Button cells in a toy must stay shut in until an adult takes a screwdriver. This door covers them. x runs along the door from its middle, y outward, in mm.

- Recess in the back: 28.2 × 14.6, 1.2 deep, with a round end 7 across at x 16.4. The back leans 12 degrees; at mid-height its skin is at y 14.5.
- Behind the recess edge at the other end is a pocket, 11 high, 2.6 deep, from 1.1 to 3.6 under the skin.
- Two stacks of cells at x ±6.5 in a bay 25 × 11; their backs, with a pull ribbon, reach y 9.9.
- Bought M2.5 × 7 screw: head 4.5 × 1.7, waist 1.9 × 4.5 under it. Nut from y 5.9 to 7.9. Round the screw, the housing offers a seat at y 11.3, in a pocket that opens into the bay and ends round, 6.8 across.
- The screw must stay in the loosened door.
- Fall of 0.93 m onto the back, with 8 g of cells behind.
- Yearly need: 200,000.

One screw is enough if the other end hooks in. A tongue 2 mm long goes behind the recess edge, and the door swings shut onto its screw.

The outer plate is 1.2 mm thick and has 0.1 mm of play all round. In a fall the cells strike it from inside, so a 1.3 mm backing doubles it to 2.5 mm and runs on into the tongue. Two narrow pads end 0.2 mm behind the ribbon and stop the cells before they gather speed.

The screw's head seats at y 12.6, which sinks it about level with the skin and puts thread through the whole nut. The lip under it is 1.3 mm thick with a 2.1 mm hole: the 2.5 mm thread cuts its way through once, and then the 1.9 mm waist turns freely and the screw stays in. It leaves the nut 0.9 mm before its thread meets the lip again.

ABS is tough enough and matches a moulded housing. The mould parts along the slanting inner face, and the gate sits on the hidden tongue.

CAD program (CadQuery, mm):

```python
"""Battery door, where it sits in the toy: z runs up from the floor, with the door's middle at z = 35,
and y runs outward from the housing's seam."""

from math import atan2, cos, degrees, radians, sin, tan
import cadquery as cq

BOTH = (1, -1)
wall, rib = 1.2, 1.1
draft = 1
skin_draft = 2  # the toy's outer skin
shut_draft = 3  # sides of the sunk ear
play, lead_in = 0.1, 0.3
fit = 0.2  # clearance across a seat, twice what a moulding strays
far = 30  # past every wall
torso_edge = 2.4
hip_row, top_row = (27, 21.9, 13.8), (46.1, 15.1, 9.7)  # (z, half width, half depth)
chest_lean = degrees(atan2(hip_row[2] - top_row[2], top_row[0] - hip_row[0]))
cell_d = 11.6
cell_x, cell_y = 6.5, 4
bay_z = 35
bay_width = 25
ribbon = 0.1
door_width, door_height, door_corner = 28.2, 14.6, 1
door_screw, door_ear_d, door_seat, door_lip = (16.4, bay_z), 7, 12.6, 1.3
backing, backing_height, tongue_reach, pad_height = 1.3, 10.6, 2, 9  # the backing takes the cells' blow in a fall, and ends in the tongue
door_head_d = 4.5
captive_hole = 2.1


def slope(angle):
    return tan(radians(angle))


def post(x, z, d, start, end, taper):
    """A round post or hole along Y, d across at start and wider toward end."""
    length = abs(end - start)
    return cq.Workplane(obj=cq.Solid.makeCone(
        d / 2, d / 2 + length * slope(taper), length,
        cq.Vector(x, start, z), cq.Vector(0, end - start, 0),
    ))


def block(x, z, width, height, start, taper=0):
    """A rectangular block along Y, width by height at start and wider toward its far end."""
    grow = (far - start) * slope(taper)
    return (
        cq.Workplane("XZ", origin=(x, far, z))
        .rect(width + 2 * grow, height + 2 * grow)
        .extrude(far - start, taper=taper)
    )


def torso_skin():
    """The flat back of the torso, with the round edge that the door's ear runs onto."""
    z, width, depth = hip_row
    hip = cq.Vector(width - depth * slope(skin_draft), depth, z)
    lean = (hip_row[1] - top_row[1]) / (top_row[0] - hip_row[0])
    z, width, depth = top_row
    drawn_in = depth * slope(skin_draft)
    top = cq.Vector(width - (1 - lean) * drawn_in, depth, z - drawn_in)
    edge = top - hip
    out = edge.cross(cq.Vector(1, 0, 0))
    return (
        cq.Workplane(cq.Plane(origin=hip, xDir=out.cross(edge), normal=edge))
        .center(-far, -far / 2)
        .rect(2 * far, far)
        .offset2D(torso_edge)
        .extrude(2 * far, both=True)
    )


def chest(depth=0):
    """The plane of the back, so far under the skin; it looks outward."""
    out = cq.Vector(0, cos(radians(chest_lean)), sin(radians(chest_lean)))
    origin = cq.Vector(0, hip_row[2], hip_row[0]) + out * (torso_edge - depth)
    return cq.Plane(origin=origin, xDir=(1, 0, 0), normal=out)


def layer(outer, inner):
    """The space between two depths under the back."""
    return cq.Workplane(chest(inner)).rect(4 * far, 4 * far).extrude(inner - outer)


def door_prism(grow=0):
    """The outline of the door, with the ear for its screw, drawn through the back."""
    ear_d = door_ear_d + 2 * grow
    lug = (
        cq.Workplane("XZ", origin=(door_screw[0] / 2, far, bay_z))
        .slot2D(door_screw[0] + ear_d, ear_d)
        .extrude(far)
    )
    return (
        cq.Workplane("XZ", origin=(0, far, bay_z))
        .rect(door_width + 2 * grow, door_height + 2 * grow)
        .extrude(far)
        .edges("|Y")
        .fillet(door_corner + grow)
        .union(lug)
    )


def ear(d, start, taper):
    """The sunk end of the door, from its backing to its screw."""
    inner = cell_x + cell_d / 2 - rib
    return post(*door_screw, d, start, far, taper).union(
        block((inner + door_screw[0]) / 2, bay_z, door_screw[0] - inner, d - play, start, taper)
    )


def door_counterbore():
    return post(*door_screw, door_head_d + lead_in, door_seat, far, draft)


def make_battery_door():
    tongue_tip, backing_end = -door_width / 2 - tongue_reach, bay_width / 2 - lead_in
    plate = block((tongue_tip + backing_end) / 2, bay_z, backing_end - tongue_tip, backing_height, 0)
    pads = [
        block(hand * cell_x, bay_z, rib - play, pad_height, cell_y + cell_d / 2 + ribbon + fit, draft)
        for hand in BOTH
    ]
    door = door_prism(-play).intersect(layer(-far, wall)).intersect(torso_skin())
    door = door.union(plate.intersect(layer(wall, wall + backing)))
    under_skin = layer(wall, far)
    for feature in (*pads, ear(door_ear_d - 2 * lead_in - fit, door_seat - door_lip, shut_draft)):
        door = door.union(feature.intersect(under_skin))
    return (
        door
        .cut(door_counterbore())
        .cut(post(*door_screw, captive_hole, door_seat, door_seat - door_lip, draft))
    )


result = make_battery_door()
```
